A small camera looks out through a 20 mm hole in the painted ABS chest of a reception robot. It needs a neat black surround that lines the hole and hides the camera's body.

Measure backward from the chest's front face. The wall is about 4 mm thick; behind it, a carrier continues the hole at 20.3 mm diameter down to a shoulder at 10 mm. The camera's barrel is 14 mm in diameter and comes in from behind on the same axis, ending 3.5 mm short of the front face. Its glass, 5.6 mm across, lies 2 mm deeper and must see at least 80 degrees.

The piece is bonded in and should also centre the carrier on the chest. It bears no load but a curious finger. Visitors see it from close by, so the finish counts. We build 100 robots a year, with one each.

It is a plain round piece seen from close up, and 100 a year don't pay for a mould. So I turn it from black ABS rod, which bonds to the chest and needs no paint.

It is 19.9 mm outside and 10 mm long. It sits on the carrier's shoulder and ends about level with the chest at its middle; the chest slopes there, so the upper edge stands proud. As it fills both holes, it lines the carrier up with the wall.

From behind it is bored to 14.5 mm for a depth of 7 mm, which takes the barrel with 0.25 mm all round. In front a lip 3 mm long closes in to 11 mm and hides the barrel's rim, 0.5 mm ahead of it.

The glass lies 5.5 mm behind the front face, so the lip opens forward in a 90 degree countersink 16 mm wide. With only a 0.8 mm chamfer on each edge of the lip, the middle of the glass would see over 90 degrees, but its whole width only 60, 20 too few, and the picture would darken towards its edges: the 11 mm bore would end 4.7 mm ahead of the glass, and atan((5.5 - 2.8) / 4.7) is 30 degrees a side.

The countersink is 2.5 mm deep, so the bore ends 3 mm ahead of the glass: atan((5.5 - 2.8) / 3) is 42 degrees a side, and all of the glass sees 84 degrees. That leaves 0.5 mm of the 11 mm bore, so the lip's rear edge stays square; a 0.8 mm chamfer there would eat it up. The ring's outer edges have 0.8 mm chamfers, and the front one softens the edge that people see.

CAD program (CadQuery, mm):

```python
"""Lens ring. z = 0 is its rear end, on the carrier's shoulder; z runs forward, to the front face at z = 10."""

import cadquery as cq

LENS_D = 20
PORT_L = 10

# turned with the lip still closed, so that its rear edge stays square
ring = (
    cq.Workplane("XY")
    .circle((LENS_D - 0.1) / 2)
    .extrude(PORT_L)
    .faces("<Z")
    .workplane()
    .hole(14.5, PORT_L - 3)
    .faces("<Z or >Z")
    .edges()
    .chamfer(0.8)
)

LIP_D, SINK_D = 11, 16  # the lip's bore, and the 90 degree countersink that lets the whole glass see out

result = ring.faces(">Z").workplane(origin=(0, 0, PORT_L)).cskHole(LIP_D, SINK_D, 90)
```
